The far grip of a photomask pick sits on an arm that slides to suit the plate. This piece guides the arm. Datum: the plate's near corner, y along the side edge, mid-plane z = 0, mm.

The arm is 3 thick and 5 wide and lies between x = -11.5 and -16.5. From the normal setting it slides 38 in and 26 out; at the inner end its shoulder must stop at y = 101.

The frame, 3 thick, offers a straight edge at x = -10 up to y = 25.5, for a permanent joint. A roller at (-4.5, 11) is 13 across, but only 9 within 3.1 of the mid-plane; keep clear of it.

A clamp lever 3 thick spans y = 77 to 101 outside the arm. It rocks on a 2.5 x 6 pin at (-19.5, 91), which must sit fast.

Load: 8.6 N across the plane at (89, 89). Washed weekly; 300 a year.

A channel open on the outer side guides the arm on three faces and lets the clamp, on the fourth, press it against the flat floor. It also lets one narrow cutter make both flanks and the floor in one set-up.

The blank is 6 mm plate, cut to outline. The channel is 3.1 wide, so the arm has 0.1 of side play, and the back wall is 1.5 thick. At 6 mm the piece passes through the roller's groove. It runs from y = 14 to 101 and overlaps the frame's edge by 11.5 mm for the weld. From y = 76 the head deepens to x = -22.5 to hold the clamp's pin. Both pin holes are reamed in line to 2.485, a press fit.

An open channel is weak in twist. Here 8.6 x 102 = 880 N mm gives roughly 70 MPa of shear. Annealed 304 bears that and loses no strength at the weld. The weld itself should be proved on a loaded sample.

The part in CadQuery (millimetres):

```python
"""Sleeve."""

import cadquery as cq

SHEET = 3  # thickness of frame, arm and clamp lever
BAR_OUT = 10
SLEEVE_T, CHANNEL, SLEEVE_BACK = 6, SHEET + 0.1, 1.5  # the clamp squares the arm on the channel's flat floor
SLEEVE_Y, HEAD_Y, SLEEVE_END, SLEEVE_X, HEAD_X, SLEEVE_BEVEL = 14, 76, 101, -17.5, -22.5, (1, 3)
ARM_IN = -BAR_OUT - SLEEVE_BACK
ROCKER_PIN = (-19.5, 91)
CHEEK_HOLE = 2.485


def outline(*corners):
    """A plate of the sleeve's thickness through corners (x, y) or (x, y, radius)."""
    plate = cq.Workplane("XY").polyline([c[:2] for c in corners]).close().extrude(SLEEVE_T / 2, both=True)
    for x, y, radius in (c for c in corners if len(c) == 3):
        plate = plate.edges(cq.selectors.NearestToPointSelector((x, y, 0))).fillet(radius)
    return plate


def sleeve_outline():
    return outline((-BAR_OUT, SLEEVE_Y), (-BAR_OUT, SLEEVE_END - SLEEVE_BEVEL[1]), (-BAR_OUT - SLEEVE_BEVEL[0], SLEEVE_END),
                   (HEAD_X, SLEEVE_END, 1.5), (HEAD_X, HEAD_Y, 1), (SLEEVE_X, HEAD_Y, 2), (SLEEVE_X, SLEEVE_Y, 4.5))


rocker_hole = cq.Workplane("XY").pushPoints([ROCKER_PIN]).circle(CHEEK_HOLE / 2).extrude(SLEEVE_T, both=True)
channel = (
    cq.Workplane("XY", origin=(ARM_IN + HEAD_X, SLEEVE_Y, 0))
    .box(-HEAD_X, SLEEVE_END, CHANNEL, centered=(False, False, True))
)

result = sleeve_outline().cut(rocker_hole).cut(channel)
```
